A servo motor turns a robot's first axis through this gear. The motor's shaft is 19 mm thick, with a 6 mm key and an M6 thread in its end; measured from the motor's flange, its shoulder is at 3.5 mm and its end at 40 mm. The mating gear has 71 teeth of module 2 and 20° pressure angle. Its axis is 90 mm away, and its teeth lie between 18 and 40 mm from the same flange. The room round the shaft is a 50 mm bore. The motor gives 4.8 N m continuously and about 12.5 N m at peak, at up to 3,000 rpm, reversing constantly, in grease. Yearly number: 200.

The centre distance fixes the teeth: 90 = 2 x (71 + z) / 2, so z is 19. The tip diameter is 42 mm, which leaves 4 mm all round in the bore.

The thin spot is above the keyway. The root radius is 16.5 mm and the keyway's corners reach 12.7 mm, so 3.8 mm remain under the teeth, almost two modules. The hub's radius is 15.5 mm, so its wall is the thinnest, at 2.8 mm. Even if the hub's 12.5 mm of length took the key's whole peak force, 12.5 / 0.0095 = 1,320 N, as a pull across that wall, it would see only about 38 MPa. At peak the tooth force is 12.5 / 0.019 = 660 N, or roughly 50 MPa at the root over 22 mm of contact. Wear matters more than strength, hence 16MnCr5, case-hardened after hobbing, with the bore ground last.

The teeth run from 16 to 40.5 mm and cover the mating gear fully. The hub below them is 31 mm, thinner than the 33 mm root, so the hob runs out freely. The pinion ends 0.5 mm past the shaft, so an end washer clamps it against the shoulder.

CAD program (build123d, mm):

```python
"""J1 pinion."""

import math
from typing import NamedTuple
from build123d import *

LEAD_IN = 0.5
KEYS = {8: (3, 1.4), 14: (5, 2.3), 19: (6, 2.8), 22: (6, 2.8), 40: (12, 3.3)}  # DIN 6885: width, depth in the hub
CUT = Mode.SUBTRACT


def polar(r, angle, centre=(0, 0)):
    return centre[0] + r * math.cos(math.radians(angle)), centre[1] + r * math.sin(math.radians(angle))


def ring(d, count, centre=(0, 0), start=None):
    """A bolt circle; it straddles the axes unless start is given."""
    return [polar(d / 2, (180 / count if start is None else start) + 360 * k / count, centre) for k in range(count)]


def spin(profile, place=Location()):
    """(radius, height) points revolved about z."""
    points = [p for p, q in zip(profile, [*profile[1:], profile[0]]) if math.dist(p, q) > 1e-6]
    return Solid.revolve(Face(Wire.make_polygon([(r, 0, z) for r, z in points])), 360, Axis.Z).moved(place)


def brick(x, y, z):
    return Solid.make_box(x[1] - x[0], y[1] - y[0], z[1] - z[0], Plane((x[0], y[0], z[0])))


def prism(outline, height, place=Location()):
    return Solid.extrude(outline, (0, 0, height)).moved(place)


def steps(start, *sections, bore=False, edge=LEAD_IN, shoulder=0):
    """The line of a stepped shaft or bore from start upward: (diameter, to) each, with its edges broken; a shoulder stands below (-1) or above (1) it."""
    line, way, air = [], -1 if bore else 1, 1e9 * bore
    sizes = [sections[0][0] if shoulder < 0 else air, *(d for d, _ in sections), sections[-1][0] if shoulder > 0 else air]
    for k, (d, end) in enumerate(sections):
        for z, other, inward in ((start, sizes[k], 1), (end, sizes[k + 2], -1)):
            pair = [(d / 2 - way * edge, z), (d / 2, z + inward * edge)] if way * (d - other) > 4 * edge > 0 else [(d / 2, z)]
            line += pair[::inward]
        start = end
    return line


class Turned(NamedTuple):
    """A piece from the lathe: its outside and its bore, each from the bottom up."""
    outside: list
    inside: list

    def solid(self):
        return spin([*self.outside, *self.inside[::-1]])

    def bore(self):
        return spin([(0, self.inside[0][1]), *self.inside, (0, self.inside[-1][1])])


class Servo(NamedTuple):
    """An AC servo with brake and absolute encoder; its flange lies on z = 0 and its shaft points up."""
    watts: int
    torque: float
    brake: float
    grams: int
    frame: int
    pilot: int
    circle: int
    screw: int
    plate: int
    shaft: int
    reach: int
    length: int
    sockets: int                   # how far behind the flange they stand, on the +x side

    def bolts(self, centre=(0, 0)):
        return ring(self.circle, 4, centre)

    def socket(self, side):
        """The mouth of the power (+1) or the encoder (-1) socket."""
        out, apart = (0.4 * self.frame + 10, ANGLE_PLUG[0] / 2 + 1) if self.tail_sockets() else (0.62 * self.frame + 4, self.frame / 12 + 2)
        return Vector(out, side * apart, -self.sockets)

    def tail_sockets(self):
        """On the encoder's cap they are threaded, for angled plugs."""
        return self.sockets > 0.8 * self.length

    def label(self, joint):
        return f"{joint} AC servo motor {self.watts} W {self.torque} N m 3000 rpm 220 V, {self.frame} frame, with shaft oil seal, 24 V brake {self.brake} N m, 17-bit absolute encoder and thermal protector"


PILOT_H = 3
ANGLE_PLUG = (26, 18)
J1_MOTOR = Servo(1500, 4.8, 10, 7000, 110, 95, 130, 8, 12, 19, 40, 180, 130)


class Gear(NamedTuple):
    module: float
    teeth: int
    bottom: float
    top: float
    backlash: float = 0.12

    def tip(self):
        return self.module * (self.teeth + 2)

    def solid(self):
        """The toothed disc as a 20 degree hob leaves it; a tooth stands on +x."""
        m, pressure, middle = self.module, math.radians(20), 180 / self.teeth
        pitch, corner = m * self.teeth / 2, m / 4
        flat = math.pi * m / 4 + self.backlash / 2 - 1.25 * m * math.tan(pressure) - corner * math.tan(math.pi / 4 - pressure / 2)
        involute = lambda r: math.tan(a := math.acos(pitch * math.cos(pressure) / r)) - a
        flank = lambda r: (r, (math.pi * m + 2 * self.backlash) / (4 * pitch) + involute(r) - involute(pitch))

        def fillet_at(slope):
            x, y = m / math.tan(slope) + corner * math.cos(slope), pitch - m - corner * math.sin(slope)
            return math.hypot(x, y), math.atan2(x, y) - (m / math.tan(slope) - flat) / pitch

        root = [fillet_at(math.radians(slope)) for slope in (90, 65, 45, 33, 25, 20)]
        side = [root[-1], *(flank(root[-1][0] + (self.tip() / 2 - root[-1][0]) * k / 5) for k in range(1, 6))]
        at = lambda r, half, way: Vector(*polar(r, middle + way * math.degrees(half)), self.bottom)
        land = Edge.make_three_point_arc(*((*polar(self.tip() / 2, way * (middle - math.degrees(side[-1][1]))), self.bottom) for way in (-1, 0, 1)))
        tooth = [land, Edge.make_line(at(*root[0], -1), at(*root[0], 1)), *(Edge.make_spline([at(*p, way) for p in line]) for line in (root, side) for way in (-1, 1))]
        return prism(Face(Wire([edge.rotate(Axis.Z, 360 * k / self.teeth) for k in range(self.teeth) for edge in tooth])), self.top - self.bottom)

    def blank(self):
        return [(self.tip() / 2, self.bottom), (self.tip() / 2, self.top)]


def keyway(shaft, a, b, play=0):
    width, depth = KEYS[shaft]
    return brick((0, shaft / 2 + depth - 5 * play), (play / 2 - width / 2, width / 2 - play / 2), (a, b))


PROUD = 0.5                        # a pinion stands so far over its shaft's end, so that the end washer clamps it
J1_PINION_GEAR = Gear(2, 19, 16, J1_MOTOR.reach + PROUD)
SHAFT_SHOULDER = PILOT_H + 0.5
J1_PINION = Turned(steps(SHAFT_SHOULDER, (31, J1_PINION_GEAR.bottom), shoulder=1) + J1_PINION_GEAR.blank(), steps(SHAFT_SHOULDER, (J1_MOTOR.shaft, J1_PINION_GEAR.top), bore=True))
blank = J1_PINION
gear = J1_PINION_GEAR
shaft = J1_MOTOR.shaft

with BuildPart() as wheel:
    add([spin([(0, blank.outside[0][1]), *blank.outside[:-2], (0, gear.bottom)]), gear.solid()])
    add([blank.bore(), keyway(shaft, 0, gear.top)], mode=CUT)

result = wheel.part
```
